The belt tensioner of a mower swings on an M10 bolt that comes up through the deck, a steel sheet only 2.5 mm thick with a 10.5 mm hole. This part stiffens that spot, and also places a 10 mm round pin that limits the arm's swing, 55 mm from the bolt. The arm's bush stands on the part with a 24 mm flange, and the arm itself passes 19 mm above the deck. Spring and belt together pull on the pivot with 0.6 kN, on average 37 mm above the deck. If the belt breaks, the arm strikes the pin with at least 0.8 kN. The place is under covers, but damp and full of grass dust. 500 a year.

The pull of 0.6 kN, 37 mm up, tips the pivot with 22 N m. On the bush's 24 mm flange alone this would press on the thin sheet with some 920 N at the flange's edge. Spread over an 80 mm disc it drops to about 280 N, so the pad has a 40 mm radius round the bolt.

From there it tapers to an 18 mm radius round the stop pin. Bolt and pin then share one plate, and their 55 mm spacing comes from the laser and not from a welder's rule. The holes are 10.5 mm for the bolt and 10.2 mm for the pin, which is welded in.

The plate is 6 mm S235, welded to the deck, and it stays well below the arm.

The part in build123d (millimetres):

```python
"""Jockey pad. It spreads the pivot's load into the deck, and places the stop pin.

The origin is on the bolt's axis, halfway through the plate; the deck's top face is at z = -3.
"""

from math import acos, atan2, cos, hypot, pi, sin
from build123d import *

JOCKEY_STOP = 55
STOP_PIN = (10, 30)
JOCKEY_PAD_R = 40
JOCKEY_PAD_T = 6


def band(wheels, out=0.0):
    """The line of a band that runs anticlockwise round wheels (x, y, r); a wheel on its back has a negative r."""
    ways = [atan2(b[1] - a[1], b[0] - a[0]) - acos((a[2] - b[2]) / hypot(b[0] - a[0], b[1] - a[1])) for a, b in zip(wheels, wheels[1:] + wheels[:1])]
    edges = []
    for k, wheel in enumerate(wheels):
        def rim(angle, on=wheel):
            return (on[0] + (on[2] + out) * cos(angle), on[1] + (on[2] + out) * sin(angle))
        sweep = (ways[k] - ways[k - 1]) % (2 * pi) - (2 * pi if wheel[2] < 0 else 0)
        edges.append(Edge.make_line(rim(ways[k - 1], wheels[k - 1]), rim(ways[k - 1])))
        edges.append(Edge.make_three_point_arc(rim(ways[k - 1]), rim(ways[k - 1] + sweep / 2), rim(ways[k])))
    return Wire(edges)


def hull(*circles):
    return Face(band(list(circles)))


outline = hull((0, 0, JOCKEY_PAD_R), (-JOCKEY_STOP, 0, 18))
thickness = JOCKEY_PAD_T
holes = [(0, 0, 10.5), (-JOCKEY_STOP, 0, STOP_PIN[0] + 0.2)]

with BuildPart() as part:
    with BuildSketch():
        add(outline)
        for x, y, d in holes:
            with Locations((x, y)):
                Circle(d / 2, mode=Mode.SUBTRACT)
    extrude(amount=thickness / 2, both=True)

result = part.part
```
